Under the roof of a robot's second arm, one part carries the user's connections and the cable conduit, and the covers screw down onto it.

Origin: elbow axis, y forward, x left. The top face is level from y 108 back to y 27.3, then falls 30° rearward; s runs down that slope from the edge.

- Four posts below: M4 threads at x ±34, y 54 and 88; heads must be flush
- Air unions M10 at (-28, 40), (-11, 40); M12 at (8, 40); button M12 (28, 40); signal socket M12 (-29, 71)
- Conduit fitting M32 with nut, s 38.7; tie plate below it, M3 screws at x ±17, s 57.7
- Cover screws M4, from above: (30, 71), (±20, 98), and s 66.3
- Cable clips below, M4: (±31, 100)

Room: 85 mm wide, closing to about 60 at s 73, where the cover's rear is round. The conduit pulls 50 N sideways, 140 mm out; sealing foam on top presses with 130 N. 2,000 yearly.

Two flat faces at 30° with some twenty holes suggest sheet: laser cut, bent once, zinc plated. Steel S235 of 4 mm takes the M3 and M4 threads directly, so the cover, clip and tie plate screws need no nuts in places that no hand reaches later.

The deck is 82 mm wide. Behind the bend, whose inside radius is 4 mm, the flap narrows to 52 mm at its end.

The conduit's pull bends the panel most. It makes 50 x 0.14 = 7 N m. Beside the 32.3 mm hole the flap is about 71 mm wide, so 38 mm remain: 7,000 / (38 x 4² / 6) = 69 MPa. The row of four fittings at y 40, between conduit and posts, leaves less: 82 - 2 x 10.3 - 2 x 12.3 = 36.8 mm. The lever there is 146 mm, which makes 7,300 / (36.8 x 4² / 6) = 74 MPa. S235 yields at 235, and a 3 mm sheet would see 132, so it is the threads that ask for 4 mm: an M4 screw wants about its own diameter of them.

The four post holes are countersunk, which leaves the top flat for the foam. Holes for fittings are 0.3 mm over their threads, because those are held by nuts. The conduit's hole lies well clear of the bend, so it stays round. The four fitting holes at y 40 don't: they end 4.4 to 5.4 mm from the bend, where 4 mm sheet wants at least 8, and bending would pull them oval. The laser cuts them only as small pilots, and they are drilled to 10.3 and 12.3 mm after bending.

The model, in CadQuery:

```python
"""User panel.

Here y runs rearward from the elbow axis, so the brief's y 108 is -108; z counts from the underside of the robot's foot, which puts the top face at 449.
"""

import math
import cadquery as cq

CLEAR = {3: 3.4, 4: 4.5, 5: 5.5, 8: 9}
SUNK_HEAD = 2.24  # ISO 10642, in diameters
PLATE_T = 4
PANEL_CLIP_AT = (31, -100)
TIE_SCREWS = (17, 19)
ROOF = 454
COVER_WALL = 3
SLOPE_FROM = -108
REAR_SLOPE, REAR_FROM, REAR_R = 30, -26, 13
PANEL_GAP = 2
REAR_SCREW_FROM = 27.6
ROLL_POSTS = (68, 34)
ROLL_POSTS_Y = -71
PANEL_TOP, PANEL_W, PANEL_FLAP_W, PANEL_FLAP = ROOF - COVER_WALL - PANEL_GAP, 82, 52, 74
GLAND_FROM_EDGE = 40
GLAND_THREAD = 32
PANEL_AIR_4, PANEL_AIR_6, PANEL_SIGNAL = [(-28, -40), (-11, -40)], (8, -40), (-29, -71)
PANEL_BUTTON, COVER_SCREW = (28, -40), (30, -71)
UNION_4 = dict(thread=10, pitch=1, flats=12, nose=9, nose_l=12, tail=13, bore=4.2)
UNION_6 = dict(thread=12, pitch=1, flats=14, nose=11, nose_l=13, tail=13, bore=6.2)
SIGNAL_SOCKET = dict(thread=12, pitch=1, flats=14, nose=13, nose_l=22, tail=16, bore=9)
BUTTON = dict(thread=12, pitch=1, flats=14, nose=12, nose_l=5, tail=18, bore=9)
LIP_SCREW = (20, -98)


def tan(angle):
    return math.tan(math.radians(angle))


def both_sides(*points):
    return [(side * x, y) for x, y in points for side in (1, -1)]


def level(z):
    return cq.Workplane("XY", origin=(0, 0, z))


def slope(z):
    """The plane along the rear slope, z above the roof; its y runs down from the roof's edge."""
    angle = math.radians(REAR_SLOPE)
    edge = cq.Plane(origin=(0, REAR_FROM, ROOF), xDir=(1, 0, 0), normal=(0, math.sin(angle), math.cos(angle)))
    return cq.Workplane(edge).workplane(offset=z)


LIP_HOLES = both_sides(LIP_SCREW)
PANEL_FITTINGS = [*((p, UNION_4) for p in PANEL_AIR_4), (PANEL_AIR_6, UNION_6), (PANEL_SIGNAL, SIGNAL_SOCKET), (PANEL_BUTTON, BUTTON)]
GLAND_PLACE = (0, GLAND_FROM_EDGE)  # on the user panel, so that the cover comes off by itself
REAR_LAND_PLACE = (0, GLAND_FROM_EDGE + REAR_SCREW_FROM)
TIE_SCREW_PLACES = [(x, GLAND_FROM_EDGE + y) for x, y in both_sides(TIE_SCREWS)]
COVER_HOLES = [COVER_SCREW, *LIP_HOLES]
PANEL_BEND_R = REAR_R - COVER_WALL - PANEL_GAP - PLATE_T
PANEL_BEND_Y = REAR_FROM - REAR_R * tan(REAR_SLOPE / 2)
PANEL_FLAP_RUN = PANEL_FLAP - REAR_R * tan(REAR_SLOPE / 2)  # from the end of the bend


def panel_sheet(radius, thickness):
    """Deck, bend and flap; the radius is that inside the bend."""
    deck = (
        level(ROOF - REAR_R + radius)
        .center(0, SLOPE_FROM)
        .box(PANEL_W, PANEL_BEND_Y - SLOPE_FROM, thickness, centered=(True, False, False))
        .edges("|Z and <Y")
        .fillet(5)
    )
    bend = (
        cq.Workplane("XZ", origin=(0, PANEL_BEND_Y, ROOF - REAR_R))
        .center(0, 0)
        .moveTo(0, radius + thickness / 2)
        .rect(PANEL_W, thickness)
        .revolve(REAR_SLOPE, (0, 0, 0), (-1, 0, 0))
    )
    flap = (
        slope(radius - REAR_R)
        .center(0, REAR_R * tan(REAR_SLOPE / 2))
        .polyline(panel_flap_outline())
        .close()
        .extrude(thickness)
    )
    return deck.union(bend).union(flap)


def panel_flap_outline():
    side = [(PANEL_W / 2, 0), (PANEL_W / 2, 16), (PANEL_FLAP_W / 2, PANEL_FLAP_RUN)]
    return side + [(-x, y) for x, y in side[::-1]]


panel = panel_sheet(PANEL_BEND_R, PLATE_T).copyWorkplane(level(PANEL_TOP))
for spot, kind in PANEL_FITTINGS:
    panel = panel.pushPoints([spot]).hole(kind["thread"] + 0.3)
panel = (
    panel.center(0, ROLL_POSTS_Y)
    .rect(*ROLL_POSTS, forConstruction=True)
    .vertices()
    .cskHole(CLEAR[4], SUNK_HEAD * 4, 90)
    .copyWorkplane(level(PANEL_TOP))
    .pushPoints(COVER_HOLES + both_sides(PANEL_CLIP_AT))
    .hole(4)
    .copyWorkplane(slope(PANEL_TOP - ROOF))
    .pushPoints([REAR_LAND_PLACE])
    .hole(4)
    .pushPoints([GLAND_PLACE])
    .hole(GLAND_THREAD + 0.3)
    .pushPoints(TIE_SCREW_PLACES)
    .hole(3)
)

result = panel
```
